- Ties together the two steel tubes of a simulator cockpit's rear arm, so that a load on one is shared by the other, and carries an audio amplifier.
- Tubes: 70 diameter. Their axes lie in one plane, 160 apart at height u = 0 and 266 apart at u = 599, measured up the arm's middle. They are straight from u = 107 to u = 470.
- Another piece begins at u = 371.
- Amplifier: 108 wide, 190 high, 36 deep, 0.6 kg, with four M4 threads on 92 x 170. It should sit between the tubes, on the side toward the rider, without standing out past them.
- Load between the tubes: up to 5.4 kN along them, when one takes a leg's whole thrust.
- 100 a year; the arm is welded and painted.

A flat panel welded along both tubes is the stiffest simple tie against one sliding past the other. From u = 112 to 367 it uses the straight length and stops short of the piece above.

Its edges follow the tubes: 125 wide at the bottom, 170 at the top, with 0.1 mm at each side of its front face for fitting before welding. That is enough, as it is laid in from behind: tubes slightly over size only hold it a few tenths further back.

I set it toward the back, with its rear face 25 behind the tubes' axes. The amplifier on its front then ends 14 ahead of the axes, well inside the tubes' radius of 35. Four holes of 4.5, centred at u = 255, take its screws.

S235 of 3 mm is ample: 5,400 / (255 × 3) = 7 MPa in shear. It is laser cut with no bend, and coated with the frame.

The part in CadQuery (millimetres):

```python
"""Rear web, drawn leaning as it stands in the cockpit: x to the right, y forward, z up from the ground.
The brief's u runs up the arm from (0, -474, 655); it is y in the frame SLOPE."""

from math import radians, sqrt, tan
import cadquery as cq

ARM_OUT, ARM_HALF, ARM_Z, ARM_SLOPE = 957, 133, 1138, 16
TUBE_D = 70
KNEE_OUT, HEEL_OUT, HEEL_HALF = 686, 474, 80
WEB_OFFSET = 25
WEB_FROM = 112
REAR_WEB_TO = 367
PLATE = 3
FLOOR_Z = 690
CLEAR = {3: 3.4, 4: 4.5, 5: 5.5, 6: 6.6, 8: 9, 10: 10.5}


def tand(a):
    return tan(radians(a))


def corners(length, width):
    return [(a * length / 2, b * width / 2) for a in (-1, 1) for b in (-1, 1)]


def both(*points):
    """A symmetric outline from its right half."""
    return [*points, *[(-p[0], *p[1:]) for p in reversed(points) if p[0]]]


KNEE = cq.Vector(ARM_HALF, -KNEE_OUT, ARM_Z + (ARM_OUT - KNEE_OUT) * tand(ARM_SLOPE))
HEEL = cq.Vector(HEEL_HALF, -HEEL_OUT, FLOOR_Z - TUBE_D / 2)
RISE = cq.Vector(0, KNEE.y - HEEL.y, KNEE.z - HEEL.z)
SLOPE = cq.Plane((0, HEEL.y, HEEL.z), xDir=(1, 0, 0), normal=cq.Vector(1, 0, 0).cross(RISE))  # y up the arm, z outward


def web_half(up, t=PLATE):
    """Half the width of a web that meets both tubes, so far up the arm."""
    return HEEL_HALF + (ARM_HALF - HEEL_HALF) * up / RISE.Length - sqrt((TUBE_D / 2) ** 2 - (WEB_OFFSET - t) ** 2) - 0.2


AMPLIFIER_AT = 255
AMPLIFIER_HOLES = corners(92, 170)

web = (
    cq.Workplane(SLOPE)
    .workplane(offset=WEB_OFFSET - PLATE)
    .polyline(both((web_half(WEB_FROM), WEB_FROM), (web_half(REAR_WEB_TO), REAR_WEB_TO)))
    .close()
    .pushPoints([(x, AMPLIFIER_AT + y) for x, y in AMPLIFIER_HOLES])
    .circle(CLEAR[4] / 2)
    .extrude(PLATE)
)

result = web
```
